- Deck of a toy rowing boat: holds the battery, locates the gear tower and switch, and carries two link guides.
- Datum: bow x = 0, centre line y = 0, keel z = 0; mm.
- Hull bosses end at z = 19; 2.6 screws at (67, 0), (128, 0), (195, 0), (92, ±14.6), (111.7, −22.4).
- AA cell, up to 14.5 × 50.5, along x, centred at (161.5, 0, 29.4). A spring contact hangs over a wall at each end. Changed by hand.
- Tower walls stand on z = 21, inner faces at y = ±8.2, x = 73 to 125.
- Switch tongue, 10 × 3, enters at (109.1, −14.5).
- Links 3 thick, centred at y = ±26.5, slide and rock on guides at (220, 54). Slots are 4 wide, entered through a 6.4 opening. Load up to 15 N vertical on one guide.
- Foam fills the stern from x = 212.5, up to z = 35.
- Splashed. 20,000 a year.

One moulding keeps battery, tower and guides in line without extra joints. It is ABS with a 2 mm deck, and the tool parts along the deck's underside and up the back of the post.

The guides must lie over the foam, so the post starts at x = 205.3 and leans 20° aft. Two cheeks stiffen it. The cross bar is 5 × 5 mm, cored from above down to a 1.3 mm floor. It reaches 18.8 mm from cheek to link, so 15 N gives about 21 MPa. A bar only 3.6 mm high would reach about 41 MPa, where ABS begins to take a set, and leave no reserve. Its ends are 3.7 mm necks with 5.8 mm heads, which pass the link's opening but not its slot.

The cell rests in two cradles. Four lips stand 13.3 mm apart, so each wall springs 0.5 to 0.6 mm as the cell snaps in. Notches 20 mm wide let fingers lift it out. Windows in the deck let the tool reach the lips' undersides. The cell fits either way round, and a reversed cell runs the motor backwards. So the bay's floor bears a "+" and "1.5 V" at the bow end and a "−" at the stern end. They are raised 0.3 mm, and the cell lies 1.25 mm above the floor.

Two low ribs centre the tower, and a slot takes the switch's tongue with 0.3 mm play.

The part in build123d (millimetres):

```python
"""Chassis."""

import math
from build123d import *

DRAFT = 0.7  # degrees, on deep walls where no other is named
WALL = 1.5
PLAY = 0.3  # running clearance in mouldings, on the diameter
CLEAR = 2.8
BASE_Z, DECK_Z = 19, 21
FOOT_X, FOOT_Y, FOOT_T = 92, 14.6, 2  # the screws through the tower's feet, which are FOOT_T thick
DECK_HALF = [(63.4, 0), (63.4, 3), (73, 10.5), (83.5, 10.5), (83.5, 19.6), (119, 19.6), (126, 11), (190, 11), (192, 9.5), (205.3, 9.5), (205.3, 0)]
HOLDER_X0, HOLDER_X1, HOLDER_Y, HOLDER_Z, HOLDER_END_Z = 133, 190, 9.1, 33.5, 36
CELL_D, CELL_L, CELL_Z = 14.3, 50.3, 29.4  # IEC LR6; the bay takes 14.5 x 50.5
NOTCH_W, NOTCH_Z, BAY_Y = 20, 23.5, 7.5
LIP_X, LIP_L, LIP_GAP, LIP_Z = 13.2, 3.6, 13.3, 32.4  # the bay's walls spring 0.5 and close over the cell with four lips
MARK_X, MARK_H = 20.8, 0.3  # the cell's marks stand on the bay's floor, between cradle and contact
POST_X, POST_LEAN, POST_Y, POST_DEEP, POST_WINDOW_Z = 205.3, 20, 9.5, 5.9, 37
CHEEK_Y0, CHEEK_Y1, CHEEK_FOOT_Z = 5.5, 7.7, 26.5
GUIDE_X, GUIDE_Z, GUIDE_D, GUIDE_HEAD, BAR_W, BAR_H = 220, 54, 3.7, 5.8, 5, 5  # 15 N on one guide gives 21 MPa in the bar
TOWER_Y = 9.7
LINK_Y = 26.5
LINK_T = 3
SWITCH_X = 119.3
SWITCH_Y = -14.5
CASE_L = 15.2
CASE_W = 9.4
TONGUE_W, TONGUE_L = 3, 10
CASE_FOOT_W, CASE_FOOT_T, CASE_SCREW = 6.5, 2.8, 7.9
STRIP_T = 0.3
STRIP_R = 0.6
STRIP_SCREW = 5
DECK_SCREWS = [(67, 0, 0), (HOLDER_X0 - STRIP_SCREW, 0, STRIP_T), (HOLDER_X1 + STRIP_SCREW, 0, STRIP_T), (FOOT_X, -FOOT_Y, FOOT_T), (FOOT_X, FOOT_Y, FOOT_T),
               (SWITCH_X - CASE_L / 2, SWITCH_Y - CASE_SCREW, CASE_FOOT_T)]
HULL_BOSSES = [(x, y) for x, y, seat in DECK_SCREWS]


def slope(length, draft=DRAFT):
    return abs(length) * math.tan(math.radians(draft))


def hole(x, y, d, z0, z1, lead=0.3):
    """A straight hole from its mouth at z0, with a lead-in."""
    mouth = Plane((x, y, z0), z_dir=(0, 0, z1 - z0))
    add(Solid.make_cylinder(d / 2, abs(z1 - z0), mouth), mode=Mode.SUBTRACT)
    if lead:
        add(Solid.make_cone(d / 2 + lead, d / 2, lead, mouth), mode=Mode.SUBTRACT)


def drafted(x0, x1, y0, y1, z0, z1, draft=DRAFT):
    """A block of those sizes at z0 that narrows toward z1."""
    (x0, x1), (y0, y1) = sorted((x0, x1)), sorted((y0, y1))
    rings = [Wire.make_polygon([(x0 + s, y0 + s, z), (x1 - s, y0 + s, z), (x1 - s, y1 - s, z), (x0 + s, y1 - s, z)]) for z, s in ((z0, 0), (z1, slope(z1 - z0, draft)))]
    return Solid.make_loft(rings, ruled=True)


def across(outline, y0, y1):
    """An outline in x and z, drawn out from y0 to y1."""
    return Solid.extrude(Face(Wire.make_polygon([(x, y0, z) for x, z in outline])), (0, y1 - y0, 0))


def post_x(z, ahead=0.0):
    """The back of the leaning stern post at a height."""
    return POST_X + (z - BASE_Z) * math.tan(math.radians(POST_LEAN)) - ahead


def lip_window(x, side):
    """The way through the deck to the underside of a lip."""
    return drafted(x - LIP_L / 2 - 0.4, x + LIP_L / 2 + 0.4, side * 4.8, side * (BAY_Y + 0.15), BASE_Z, LIP_Z)


LIPS = [((HOLDER_X0 + HOLDER_X1) / 2 + end * LIP_X, side) for end in (-1, 1) for side in (-1, 1)]
STRIP_FOOT_Z = DECK_Z + STRIP_T + STRIP_R
STRIP_BACK = HOLDER_END_Z + 0.1 - STRIP_R - STRIP_FOOT_Z
STRIP_EAR_AT = STRIP_BACK - 1.6
STRIP_EAR_Z = STRIP_FOOT_Z + STRIP_EAR_AT

top, under = GUIDE_Z + BAR_H / 2, GUIDE_Z - BAR_H / 2
middle = (HOLDER_X0 + HOLDER_X1) / 2
with BuildPart() as holder:
    add(drafted(HOLDER_X0, HOLDER_X1, -HOLDER_Y, HOLDER_Y, DECK_Z, HOLDER_Z))
    add(drafted(HOLDER_X0 + WALL + 0.15, HOLDER_X1 - WALL - 0.15, -BAY_Y, BAY_Y, HOLDER_Z, DECK_Z), mode=Mode.SUBTRACT)
    with BuildSketch(Plane.XZ) as notch:  # finger notches
        Polygon((middle - NOTCH_W / 2 + 0.8, NOTCH_Z), (middle + NOTCH_W / 2 - 0.8, NOTCH_Z), (middle + NOTCH_W / 2, HOLDER_Z + 1), (middle - NOTCH_W / 2, HOLDER_Z + 1), align=None)
        fillet(notch.vertices().group_by(Axis.Y)[0], 7)
    extrude(amount=HOLDER_Y + 1, both=True, mode=Mode.SUBTRACT)
    for end, way in ((HOLDER_X0, 1), (HOLDER_X1, -1)):
        x0, x1 = end + way * 0.15, end + way * (0.15 + WALL)  # the contact hangs over this upstand
        add(across([(x0, HOLDER_Z), (x1, HOLDER_Z), (x1, HOLDER_END_Z - 0.35), (x1 - way * 0.35, HOLDER_END_Z), (x0 + way * 0.35, HOLDER_END_Z), (x0, HOLDER_END_Z - 0.35)], -4, 4))
    for y in (-5, 5):
        add(drafted(HOLDER_X0 - 1.6, HOLDER_X0 + 0.6, y - 0.7, y + 0.7, DECK_Z, STRIP_EAR_Z - 2.4))
with BuildPart() as cradles:
    for x in (middle - 17, middle + 17):
        add(drafted(x - 0.6, x + 0.6, -7.9, 7.9, DECK_Z, CELL_Z - 3))
    with Locations((middle, 0, CELL_Z)):
        Cylinder(CELL_D / 2, CELL_L, rotation=(0, 90, 0), mode=Mode.SUBTRACT)
with BuildPart() as post:
    add(across([(post_x(BASE_Z), BASE_Z), (post_x(under), under), (post_x(under, 1.7), under), (post_x(BASE_Z, 1.7), BASE_Z)], -POST_Y, POST_Y))
    add(drafted(180, 230, -POST_Y, POST_Y, BASE_Z, top + 1), mode=Mode.INTERSECT)
    add(drafted(195, 230, -CHEEK_Y0 - 0.2, CHEEK_Y0 + 0.2, POST_WINDOW_Z, DECK_Z), mode=Mode.SUBTRACT)
    add(across([(post_x(POST_WINDOW_Z), POST_WINDOW_Z), (post_x(under), under), (GUIDE_X, under), (GUIDE_X, top), (post_x(top, 3.4), top), (post_x(POST_WINDOW_Z, 3.4), POST_WINDOW_Z)], -CHEEK_Y0 - 1, CHEEK_Y0 + 1))
    cheek = [(HOLDER_X1 - 1, DECK_Z), (post_x(DECK_Z), DECK_Z), (post_x(under), under), (GUIDE_X + BAR_W / 2, under), (GUIDE_X + BAR_W / 2, top + 0.4), (post_x(top + 0.4, POST_DEEP), top + 0.4),
             (post_x(CHEEK_FOOT_Z + 1.5, POST_DEEP), CHEEK_FOOT_Z + 1.5), (post_x(CHEEK_FOOT_Z, POST_DEEP + 1.5), CHEEK_FOOT_Z), (HOLDER_X1 - 1, CHEEK_FOOT_Z)]
    for side in (-1, 1):
        add(across(cheek, -POST_Y, POST_Y).intersect(drafted(180, 230, side * CHEEK_Y0, side * CHEEK_Y1, DECK_Z, top + 1)).solids())
collar, head = LINK_Y - (LINK_T + PLAY) / 2 - 0.1, LINK_Y + (LINK_T + PLAY) / 2 + 0.1
with BuildPart() as bar:
    with BuildSketch(Plane.XZ):
        with Locations((GUIDE_X, GUIDE_Z)):
            RectangleRounded(BAR_W, BAR_H, 0.5)
    extrude(amount=collar - 1, both=True)
    for side in (-1, 1):
        with BuildSketch(Plane((GUIDE_X, 0, GUIDE_Z), x_dir=(1, 0, 0), z_dir=(0, 0, side))):
            Polygon((0, collar - 1.4), (3.2, collar - 1.4), (3.2, collar), (GUIDE_D / 2, collar), (GUIDE_D / 2, head), (GUIDE_HEAD / 2, head), (GUIDE_HEAD / 2, head + 1.1), (GUIDE_HEAD / 2 - 0.4, head + 1.5), (0, head + 1.5), align=None)
        revolve(axis=Axis((GUIDE_X, 0, GUIDE_Z), (0, 1, 0)))
with BuildPart() as chassis:
    with BuildSketch(Plane.XY.offset(BASE_Z)) as deck:
        Polygon(*[(x, -y) for x, y in DECK_HALF[1:-1]], *DECK_HALF[-2:0:-1], align=None)
        fillet(deck.vertices().filter_by(lambda v: v.X < 130), 2)
        with Locations((SWITCH_X - CASE_L / 2, SWITCH_Y - CASE_W / 2)):  # under the switch's foot
            RectangleRounded(CASE_L + 1, 2 * CASE_FOOT_W + 0.6, 2)
    extrude(amount=DECK_Z - BASE_Z)
    for part in (holder, cradles, post, bar):
        add(part.part)
    for y0, y1 in ((-collar + 2.6, -CHEEK_Y1), (-CHEEK_Y0, CHEEK_Y0), (CHEEK_Y1, collar - 2.6)):  # the bar is cored from above
        add(drafted(GUIDE_X - 1.1, GUIDE_X + 1.1, y0, y1, top, under + 1.3), mode=Mode.SUBTRACT)
    for x, y in HULL_BOSSES:
        hole(x, y, CLEAR, DECK_Z, BASE_Z, 0)
    with BuildSketch(Plane((middle, 0, BASE_Z))):  # opening under the cell
        RectangleRounded(NOTCH_W + 6, 12, 2)
    extrude(amount=DECK_Z - BASE_Z, mode=Mode.SUBTRACT)
    with BuildSketch(Plane((middle, 0, DECK_Z), x_dir=(0, 1, 0), z_dir=(0, 0, 1))):  # "+ 1.5 V" at the bow end, "-" at the stern end, read from the stern
        with Locations((0, -MARK_X)):
            Rectangle(4, 0.8)
        with Locations((-4.6, MARK_X)):
            Rectangle(4, 0.8)
            Rectangle(0.8, 4)
        with Locations((-0.8, MARK_X)):
            Rectangle(0.6, 3.2)
        with Locations((0.3, MARK_X - 1.3)):
            Rectangle(0.6, 0.6)
        with Locations((0, MARK_X)):
            Polygon((3.2, 1.6), (1.2, 1.6), (1.2, -0.3), (2.6, -0.3), (2.6, -1), (1.2, -1), (1.2, -1.6), (3.2, -1.6), (3.2, 0.3), (1.8, 0.3), (1.8, 1), (3.2, 1), align=None)
            Polygon((4, 1.6), (4.9, -1.6), (5.5, -1.6), (6.4, 1.6), (5.75, 1.6), (5.2, -0.36), (4.65, 1.6), align=None)
    extrude(amount=MARK_H)
    for x, side in LIPS:
        add(lip_window(x, side), mode=Mode.SUBTRACT)
        lip = [(BAY_Y + 0.3, LIP_Z - 2.4), (LIP_GAP / 2, LIP_Z), (LIP_GAP / 2, LIP_Z + 0.2), (BAY_Y - 0.2, HOLDER_Z), (BAY_Y + 0.3, HOLDER_Z)]
        add(Solid.extrude(Face(Wire.make_polygon([(x - LIP_L / 2, side * y, z) for y, z in lip])), (LIP_L, 0, 0)))
    inside = TOWER_Y - WALL - 0.1
    for x in (84, 95):  # ribs that centre the tower
        add(drafted(x - 0.6, x + 0.6, -inside, inside, DECK_Z, DECK_Z + 1.5))
    with Locations((SWITCH_X - CASE_L + TONGUE_L / 2, SWITCH_Y, (BASE_Z + DECK_Z) / 2)):  # locates the switch's tongue
        Box(TONGUE_L + PLAY, TONGUE_W + PLAY, DECK_Z - BASE_Z, mode=Mode.SUBTRACT)

result = chassis.part
```
